- Closes a robot's shoulder reducer and carries its motor.
- Datum: the reducer case's outer face, Z = 0, toward the motor positive. The axis is horizontal.
- Case: 280 mm bore, a 286 × 4 mm O-ring in its own groove, eight M10 threads on a 316 mm circle.
- The heads of the case's own screws stand round it and leave 353 mm free.
- Motor: face at Z 30, spigot 114.27 × 5 mm, O-ring 115 × 2 mm. Four M12 screws on a 200 mm circle at 45° reach 18 mm in.
- The motor's 46 mm gear hub passes through the middle. Gears inside stay below Z −20.
- Motor: about 30 kg, 67 N m at peak.
- Grease must be filled and drained here, and must not leak along the screws.
- 600 a year.

Motor and reducer must share an axis, and the plate has to stay stiff under an overhung motor. I cast it in ductile iron, without cores, and machine only the faces and bores that locate or seal.

At 345 mm it clears the screw heads by 4 mm all round. The rim is 22 mm thick. A ring of 279.97 mm enters the case by 6 mm and centres the plate. On the other side a 114.3 mm bore takes the motor's spigot, with a recess at its mouth for the O-ring.

The middle is 24 mm thick, too little for a blind M12 thread with its drill point. Four bosses on the inside therefore reach to Z −4 and keep grease away from the screws.

Two M16 × 1.5 plug holes lie 104 mm above and below the axis: fill at one, drain at the other.

CAD program (CadQuery, mm):

```python
"""Motor plate."""

import math
import cadquery as cq

STOCK = 3
SPIGOT_PLAY = 0.03


def polar(r, angle):
    return r * math.cos(math.radians(angle)), r * math.sin(math.radians(angle))


def ring_of(count, d, first=0):
    return [polar(d / 2, first + 360 * k / count) for k in range(count)]


def level(z):
    return cq.Workplane("XY", origin=(0, 0, z))


def rebate(ring):
    """The first step of a seat: it holds an O-ring, which the flange squeezes by a fifth."""
    return ring[0] + 2.6 * ring[1], 0.8 * ring[1]


def spun(profile):
    """A solid of revolution about Z, from (radius, height)."""
    return cq.Workplane("XZ").polyline(profile).close().revolve(360, (0, 0, 0), (0, 1, 0))


def at_points(tool, points):
    return cq.Workplane("XY").pushPoints(points).eachpoint(lambda loc: tool.val().moved(loc))


MAIN_SPIGOT, MAIN_BOLTS = 114.3, ring_of(4, 200, 45)
MOTOR_RING = (115, 2)
REDUCER_BORE = 280
PLATE_SCREWS = ring_of(8, 316, 22.5)
PLATE_D, PLATE_RIM, PLATE_TOP = 345, 22, 30
PLATE_PLUGS = [(0, 104), (0, -104)]


def motor_plate_casting():
    plate = spun([
        (53, 6), (124, 6), (126, -6 - STOCK), (143, -6 - STOCK), (144, -STOCK),
        (PLATE_D / 2 - 0.5, -STOCK), (PLATE_D / 2, 6), (PLATE_D / 2 - 1, PLATE_RIM),
        (119, PLATE_RIM), (118, PLATE_TOP + STOCK), (54, PLATE_TOP + STOCK),
    ])
    plate = plate.edges("%CIRCLE").filter(lambda e: abs(e.radius() - 124) < 0.01).fillet(4)
    plate = (
        plate.edges("%CIRCLE")
        .filter(lambda e: min(abs(e.radius() - 119), abs(e.radius() - (PLATE_D / 2 - 1))) < 0.01)
        .fillet(3)
    )
    # keep the motor's screw holes blind
    boss = spun([(0, 7), (16, 7), (14, -4), (0, -4)]).faces("<Z").edges().fillet(3)
    return plate.union(at_points(boss, MAIN_BOLTS))


# faces
part = (
    motor_plate_casting()
    .cut(level(-6).circle(290 / 2).circle(240 / 2).extrude(-STOCK - 2))
    .cut(level(0).circle(382 / 2).circle((REDUCER_BORE - SPIGOT_PLAY) / 2).extrude(-7))
    .cut(level(PLATE_TOP).circle(244 / 2).circle(100 / 2).extrude(STOCK + 2))
)

# motor seat
ring_d, ring_depth = rebate(MOTOR_RING)
part = (
    part.copyWorkplane(level(PLATE_TOP))
    .pushPoints([(0, 0)])
    .cboreHole(MAIN_SPIGOT, ring_d, ring_depth)
)
part = part.faces(">Z").edges(cq.selectors.RadiusNthSelector(0)).chamfer(0.5)

# M12 holes for the motor: thread, pilot drill and its point
bolt_hole = spun([
    (0, PLATE_TOP + 2), (6, PLATE_TOP + 2), (6, PLATE_TOP - 21), (5.15, PLATE_TOP - 21),
    (5.15, PLATE_TOP - 24.5), (0, PLATE_TOP - 24.5 - 0.3 * 10.3),
])
part = part.cut(at_points(bolt_hole, MAIN_BOLTS))

# M16 plugs and M10 screws
part = part.copyWorkplane(level(PLATE_TOP)).pushPoints(PLATE_PLUGS).hole(16)
part = part.copyWorkplane(level(PLATE_RIM)).pushPoints(PLATE_SCREWS).cboreHole(11, 18, 8)

result = part
```
